Compressed air at 6 bar has to turn a corner inside a robot's elbow, from a fixed hose fitting into a rotary fitting that lies on the forearm's roll axis. Take as datum the point on the steel mounting plate under the hose fitting. That fitting points straight down at the plate. The rotary fitting's axis crosses it 10.7 mm above the plate, and two M3 threads in the plate lie 9 and 16 mm to one side, square to that axis. Both fittings have M5 threads 3.5 mm long and a 2.5 mm bore. 500 a year.

Two ports that meet at a right angle need only two drillings in a solid block. I take 12.7 × 25.4 mm flat bar in 6061-T6 and saw it to 20 mm, so four of the six faces come finished from stock.

A 3 mm passage goes down from the top to 9.5 mm above the plate. The side port, at 10.7 mm, breaks into it, so no cross hole needs a plug. The passage is wider than the fittings' 2.5 mm bore and doesn't throttle the air. Both M5 threads are 4.5 mm deep for the 3.5 mm fittings.

The block extends to one side for two 3.4 mm through holes, which take long M3 screws into the plate. Two screws also stop it turning when a fitting is tightened. All holes are drilled and tapped in one jig.

CAD program (FreeCAD, mm):

```python
"""Air block. Its two ports meet inside."""

import FreeCAD as App
import Part
from FreeCAD import Vector

UP = (0, 0, 1)
FRONT = (-1, 0, 0)
CENTRE = [(0, 0)]


def point(out, level, spot):
    """A spot of a face in space."""
    axis = [abs(c) for c in out].index(1)
    return Vector(*spot[:axis], level, *spot[axis:2])


PITCH = {3: 0.5, 4: 0.7, 5: 0.8, 6: 1, 8: 1.25}
CLEAR = {3: 3.4, 4: 4.5, 5: 5.5, 8: 9}
PLATE_SHEET = 4.76
J4_PAD = -15.5


def cutters(out, level, spots, d, depth, kind="drilled"):
    """The solids that a machined feature takes away."""
    r, inward = d / 2, Vector(*out) * -1
    tools = []
    for spot in spots:
        start = point(out, level, spot)
        tools.append(Part.makeCylinder(r, depth, start, inward))
        if kind == "tapped":
            tools.append(Part.makeCylinder(r - PITCH[d] / 2, depth + 2 * PITCH[d], start, inward))
    return tools


AIR_BLOCK, AIR_BLOCK_MIDDLE, AIR_BLOCK_SCREWS = (12.7, 25.4, 20), (0, 7.2), [(0, 9), (0, 16)]  # about its inlet, standing on the mounting plate
SWIVEL_PORT = (0, -J4_PAD - PLATE_SHEET)
AIR_BLOCK_CUTS = {
    "passage": cutters(UP, AIR_BLOCK[2], CENTRE, 3, 10.5),
    "inlet": cutters(UP, AIR_BLOCK[2], CENTRE, 5, 4.5, "tapped"),
    "swivel": cutters(FRONT, -AIR_BLOCK[0] / 2, [SWIVEL_PORT], 5, 4.5, "tapped"),
    "screws": cutters(UP, AIR_BLOCK[2], AIR_BLOCK_SCREWS, CLEAR[3], AIR_BLOCK[2]),
}

thick, width, height = AIR_BLOCK
part = Part.makeBox(thick, width, height, Vector(AIR_BLOCK_MIDDLE[0] - thick / 2, AIR_BLOCK_MIDDLE[1] - width / 2, 0))
for tools in AIR_BLOCK_CUTS.values():
    for tool in tools:
        part = part.cut(tool)

result = part.removeSplitter()
Part.show(result)
```
